Front half of a 415 V three-pole breaker's case; poles 35 mm apart. x, y from the centre, y toward the line end; heights from the base joint.
- Base: 105×165 mm, with 5 mm lips round arc chambers, 27 mm wide, to y 56; tongues 3 mm high from y -52, at x ±17.5 (2.4 mm wide, to y -33) and ±49.7 (1.4 mm wide, to y -30); eight 2.6 mm pilot holes at (±17.5, ±72), (±47.5, -55.5), (±48.7, 58).
- Crossbar necks, 11 mm, turn at y 0, height -16.4; trip bar, 6 mm, at y -29, height 6.
- Handle skirt: 34.6 mm wide, radius 34.5 about y 2.3, height -6, swinging 28°; finger-safe without the front cover, as parts below are live.
- Front cover: lies at height 21; 4 mm hinge pegs at y -70.5, height 15; two 3.5 mm tapping screws at (±17.5, 42).
- Two accessories, 26×35×11 mm; test button at (44.5, -20).
- M4 panel screws on 35×126 mm; 3 mm shield-peg holes on 70×115 mm.
- Arc gas leaves at the line end; heaters reach 125 °C.
- 100,000 a year.

The cover is compression moulded in polyester compound (BMC), which insulates and does not melt beside an arc or heaters at 125 °C. It is too brittle for snap hooks of its own, and eight screws hold it to the base.

A rebate 27.4 mm wide and 5.25 mm deep takes the lip round each arc chamber, so gas finds no straight way through the joint. It leaves by one opening per pole, 15.5 x 10.5 mm, in the line-end wall.

The handle needs an opening over live parts. A dome follows the handle's skirt at 0.4 mm and leaves about 31 mm open for the swing, which the skirt closes from below. Both stay in place when the front cover is opened.

Walls reach 16 mm down into the base and cap the crossbar's bearings. Two pockets, 27 x 36 mm and 11.5 mm deep, take the accessories, with small windows to the crossbar.

CAD program (build123d, mm):

```python
"""Middle cover. z runs up from the panel; the base joint is at z = 35."""

from math import radians, tan
from build123d import *

WIDTH, LENGTH, PITCH, DRAFT = 105, 165, 35, 0.5
POLES, RIBS = (-PITCH, 0, PITCH), (-PITCH / 2, PITCH / 2)
ROOF = 53.5
SPLIT, FACE = 35, 56
END_W, END_STEP, END_CHAMFER = 101, 7, 2
BAY_W, BAY_Y, BAY_R = 24, 60.5, 3
BARRIER_W, BARRIER_DEPTH = 4, 6
FIXINGS = [(x, y) for x in RIBS for y in (-63, 63)]  # M4 panel screws on 35 x 126
FIXING_WELL_D, FIXING_Z = 8.5, 39  # for an ISO 7045 head and an ISO 7092 washer
RIB_SCREWS = [(x, y) for x in RIBS for y in (-72, 72)]
CORNER_SCREWS = [(side * x, y) for side in (-1, 1) for x, y in ((47.5, -55.5), (48.7, 58))]
CASE_SCREW_Z = 53
SHIELD_HOLES = [(x, y) for x in (-PITCH, PITCH) for y in (-57.5, 57.5)]
SIDE_GROOVE, SIDE_NOTCHES, NOTCH_W = (-14, -3.5), (-27, 21), 5
FLUTE_W, FLUTE_DEPTH, FLUTE_PITCH, RECESS = 1, 0.3, 2, 1
FLUTED = [(0, (-74, -15)), (0, (-2, 25)), (RECESS, (26, 57)), (0, (62, 75))]  # stretches of the middle cover's sides
POCKET_Y, POCKET_Z = (-12, 24), 44.5  # for accessories
CHANNEL_W, CHANNEL_Y, GATE_W = 28, (-52, 30), 18.8
CHAMBER_W, CHAMBER_Y, CHAMBER_R, ARM_GATE_W = 24, (32.6, 54.5), 2, 9.5  # arc chambers
LIP_T, LIP_H = 1.5, 5  # round each chamber a lip stands into the cover, against gas and creepage
LINE_GATE, OUTLET_Y, OUTLET_Z = (CHAMBER_Y[1] - 1, BAY_Y + 2), 58, (39, 49.5)
WELL_W, WELL_Y = 36, (-24, 30)  # the mechanism's room
DOME_W, DOME_T, DOME_Z, DOME_OPENING = 40, 1.4, 62.6, (-11, 20.2)  # laps the handle's skirt all round
TONGUE_H = 3  # tongues lengthen the creepage through the case joint beside the trip units
TONGUES = [((-49.7, 49.7), 1.4, (CHANNEL_Y[0], -30)), (RIBS, 2.4, (CHANNEL_Y[0], -33))]
BAND_Y = 25
SURROUND_Z = 68
COVER_SCREWS = [(x, 42) for x in RIBS]
EAR_X, EAR_Y, EAR_Z, HINGE, HINGE_D = 50.4, (-75, -40), 44, (-70.5, 50), 4.2
BUTTON_AT = (44.5, -20)
BUTTON_FLOOR = 47
BUTTON_WELL_D = 6.2
STEM_W = 3.6
STEM_T = 1.5
BARB_Z = BUTTON_FLOOR - 2
PAD_Z = 24
CONTACT_Y = 40
CROSSBAR = (0, 18.6)
NECK_D = 11
CRANK = (12, -2.5)
SPLITTER_W = 19.6
VENT_SLOT_L = 16
LEVER = (2.3, 29)
TRIP_BAR = (-29, 41)
SKIRT_R = 34.5
BAR_D = 6
FINGER_T = 2.4
DOME_R = SKIRT_R + 0.4
UP = (Align.CENTER, Align.CENTER, Align.MIN)
CUT = Mode.SUBTRACT


def outline(corners):
    """A polygon with its corners rounded."""
    with BuildSketch() as sketch:
        Polygon(*[corner[:2] for corner in corners], align=None)
        for x, y, *radius in corners:
            if radius:
                fillet(sketch.vertices().sort_by_distance((x, y, 0))[0], radius[0])
    return sketch.sketch


def drafted(plan, z0, z1):
    """A prism on the plan that narrows by the draft from z0 to z1."""
    with BuildPart(mode=Mode.PRIVATE) as prism:
        extrude(plan, abs(z1 - z0))
        draft(prism.faces() - prism.faces().filter_by(Plane.XY), Plane.XY, DRAFT)
    return Pos(Z=z0) * (prism.part if z1 > z0 else prism.part.mirror(Plane.XY))


def blocks(xs, width, ys, z0, z1, mode=Mode.ADD, radius=0):
    """Drafted pads or pockets, one at each x, between two ys."""
    corners = [(-width / 2, min(ys)), (width / 2, min(ys)), (width / 2, max(ys)), (-width / 2, max(ys))]
    block = drafted(outline([(*corner, radius) if radius else corner for corner in corners]), z0, z1)
    add([Pos(X=x) * block for x in xs], mode=mode)


def posts(places, d, z0, z1, mode=Mode.ADD):
    """Drafted bosses or cored holes."""
    height = abs(z1 - z0)
    with Locations([Location((x, y, z0), (0 if z1 > z0 else 180, 0, 0)) for x, y in places]):
        Cone(d / 2, d / 2 - height * tan(radians(DRAFT)), height, align=UP, mode=mode)


def side_recesses(x, ys, z0, z1):
    """Takes both sides of the case back to x."""
    blocks((-x - 5, x + 5), 10, ys, z0, z1, CUT)


def case_plan():
    with BuildSketch() as plan:
        Rectangle(WIDTH, LENGTH - 2 * END_STEP)
        Rectangle(END_W, LENGTH)
        with GridLocations(PITCH, LENGTH, 2, 2):  # slots for phase barriers
            Rectangle(BARRIER_W, 2 * BARRIER_DEPTH, mode=CUT)
    return plan.sketch


def around(y, length):
    return y - length / 2, y + length / 2


def chambers(z0, z1):
    blocks(POLES, CHAMBER_W, (CHAMBER_Y[0], CONTACT_Y), z0, z1, CUT)
    blocks(POLES, CHAMBER_W, (CONTACT_Y - 3, CHAMBER_Y[1]), z0, z1, CUT, CHAMBER_R)


def arch(width, ys, z0, z1, radius):
    """A drafted block whose top is rounded about the lever's pivot."""
    with BuildPart(mode=Mode.PRIVATE) as block:
        blocks([0], width, ys, z0, z1)
        with Locations(Location((0, *LEVER), (0, 90, 0))):
            Cylinder(radius, WIDTH, mode=Mode.INTERSECT)
    return block.part


def dome(play=0):
    return arch(DOME_W + 2 * play, WELL_Y, FACE, DOME_Z + play, DOME_R + DOME_T + play)


def gas_outlets():
    with BuildPart(mode=Mode.PRIVATE) as outlets:
        with BuildSketch(Plane.XZ.offset(-OUTLET_Y + 0.5)):
            with Locations([(x, sum(OUTLET_Z) / 2) for x in POLES]):
                Rectangle(VENT_SLOT_L - 0.5, OUTLET_Z[1] - OUTLET_Z[0])
        extrude(amount=-LENGTH / 2, taper=-DRAFT)
    return outlets.part


def flutes(x, ys):
    """Fine grooves in both sides of the middle cover, where these stand at x."""
    with BuildSketch(mode=Mode.PRIVATE) as plan:
        Rectangle(2, FLUTE_W)
    groove = drafted(plan.sketch, FACE, SPLIT)
    add([Pos(side * (x + 1 - FLUTE_DEPTH - (FACE - SPLIT) * tan(radians(DRAFT))), y) * groove for side in (-1, 1) for y in range(*ys, FLUTE_PITCH)], mode=CUT)


well = (TRIP_BAR[0] - BAR_D / 2 - 1, CHAMBER_Y[0])
with BuildPart() as cover:
    add(drafted(case_plan(), SPLIT, FACE))
    rim = cover.faces().sort_by(Axis.Z)[-1].edges().group_by(Axis.Y)
    chamfer(rim[0] + rim[-1], END_CHAMFER)
    for end in (-1, 1):
        blocks(POLES, BAY_W, (end * BAY_Y, end * LENGTH), FACE, SPLIT, CUT, BAY_R)
    # channels, and arc chambers with their rebates, gates and gas outlets
    blocks(POLES, CHANNEL_W, CHANNEL_Y, SPLIT, ROOF, CUT)
    chambers(SPLIT, ROOF)
    blocks(POLES, CHAMBER_W + 2 * LIP_T + 0.4, (CHANNEL_Y[1] - 5, CHAMBER_Y[1] + LIP_T + 0.2), SPLIT, SPLIT + LIP_H + 0.25, CUT, CHAMBER_R + LIP_T + 0.2)
    blocks([0], WELL_W, well, SPLIT, ROOF, CUT, 1)
    blocks([0], CHAMBER_W - 0.4, around(well[1], 2), SPLIT, ROOF, CUT)
    blocks([0], SPLITTER_W - 0.6, (well[1], well[1] + 2), ROOF, SPLIT + LIP_H + 1.5)
    blocks(POLES, ARM_GATE_W, (CHANNEL_Y[1] - 1, CONTACT_Y), SPLIT, 48, CUT)
    blocks(POLES, VENT_SLOT_L, (LINE_GATE[0], OUTLET_Y), SPLIT, OUTLET_Z[1] + 0.5, CUT)
    add(gas_outlets(), mode=CUT)
    # the dome over the mechanism
    add(dome())
    add(arch(WELL_W, WELL_Y, SPLIT, SURROUND_Z, DOME_R), mode=CUT)
    blocks([0], WELL_W, DOME_OPENING, SPLIT, SURROUND_Z, CUT)
    # accessory pockets, open to the crossbar and on the left to the trip bar, and the button's well
    fingers = (-BUTTON_AT[0], BUTTON_AT[0])
    blocks((1 - EAR_X, EAR_X - 1), 3, (CHANNEL_Y[0] - 1, EAR_Y[1] + 3), ROOF, EAR_Z - 4)  # wall behind the ears
    blocks((-PITCH, PITCH), CHANNEL_W + 1, (-14, 26), ROOF, POCKET_Z - 2)
    blocks(fingers, 10, around(BUTTON_AT[1] + 1, 12), ROOF, BARB_Z, radius=1)
    blocks([BUTTON_AT[0]], 6, (BUTTON_AT[1] + 1.8, -13), BARB_Z, TRIP_BAR[1] + FINGER_T / 2)  # the trip bar's rest
    blocks((-PITCH, PITCH), CHANNEL_W - 1, POCKET_Y, FACE, POCKET_Z, CUT)
    blocks(fingers, 3, around(CRANK[0], 6), POCKET_Z, POCKET_Z - 2, CUT)
    blocks(fingers[:1], BUTTON_WELL_D, (BUTTON_AT[1] - 3, POCKET_Y[0] + 1), FACE, BUTTON_FLOOR, CUT)
    posts([BUTTON_AT], BUTTON_WELL_D, FACE, BUTTON_FLOOR, CUT)
    blocks(fingers, STEM_W + 0.3, around(BUTTON_AT[1], STEM_T + 0.3), BUTTON_FLOOR, BARB_Z, CUT)
    # walls that shut the straps' gates, and caps of the bearings
    for ys in ((-BAY_Y, -BAY_Y + 3.5), (OUTLET_Y, BAY_Y)):
        blocks(POLES, GATE_W - 0.5, ys, SPLIT, PAD_Z + 0.3)
    blocks((-19.5, 19.5), 3, around(CROSSBAR[0], NECK_D + 4.7), SPLIT, CROSSBAR[1] + 0.3)
    blocks(RIBS, 9, around(TRIP_BAR[0], BAR_D + 4.4), SPLIT, TRIP_BAR[1] + 0.3, CUT)
    with BuildSketch(Plane.YZ):
        for centre, d in ((CROSSBAR, NECK_D), (TRIP_BAR, BAR_D)):
            with Locations(centre):
                Circle(d / 2 + 0.12)
    extrude(amount=PITCH, both=True, mode=CUT)
    for xs, width, (y0, y1) in TONGUES:
        blocks(xs, width + 0.5, (y0 - 0.25, y1 + 0.25), SPLIT, SPLIT + TONGUE_H + 0.25, CUT)
    # sides: recesses, wire outlets, room for the front cover's ears, and flutes
    side_recesses(WIDTH / 2 - RECESS, (BAND_Y, CORNER_SCREWS[1][1]), FACE, SPLIT)
    side_recesses(WIDTH / 2 - 1.8, SIDE_GROOVE, FACE, SPLIT)
    for y in SIDE_NOTCHES:
        side_recesses(EAR_X - 0.2 if y < 0 else 46, around(y, NOTCH_W), FACE, EAR_Z + 1)
    side_recesses(EAR_X - 0.3, (END_STEP - LENGTH / 2 - 0.5, EAR_Y[1] + 0.5), FACE, EAR_Z - 2)
    with Locations((-EAR_X, *HINGE), (EAR_X, *HINGE)):
        Cylinder(HINGE_D / 2, 3.4, rotation=(0, 90, 0), mode=CUT)
    for recess, ys in FLUTED:
        flutes(WIDTH / 2 - recess, ys)
    # screw holes
    posts(FIXINGS, FIXING_WELL_D, FACE, FIXING_Z, CUT)
    posts(FIXINGS, 4.7, FIXING_Z, SPLIT, CUT)
    posts(SHIELD_HOLES, 3, FACE, FACE - 4.5, CUT)
    posts(COVER_SCREWS, 2.9, FACE, FACE - 13, CUT)
    posts(RIB_SCREWS, 6.2, FACE, CASE_SCREW_Z, CUT)
    for x, y in CORNER_SCREWS:
        with BuildSketch(Plane.XY.offset(FACE)):
            SlotCenterPoint((1.1 * x, y), (x, y), 6)
        extrude(amount=CASE_SCREW_Z - FACE, mode=CUT)
    posts(RIB_SCREWS + CORNER_SCREWS, 3.6, CASE_SCREW_Z, SPLIT, CUT)

result = cover.part
```
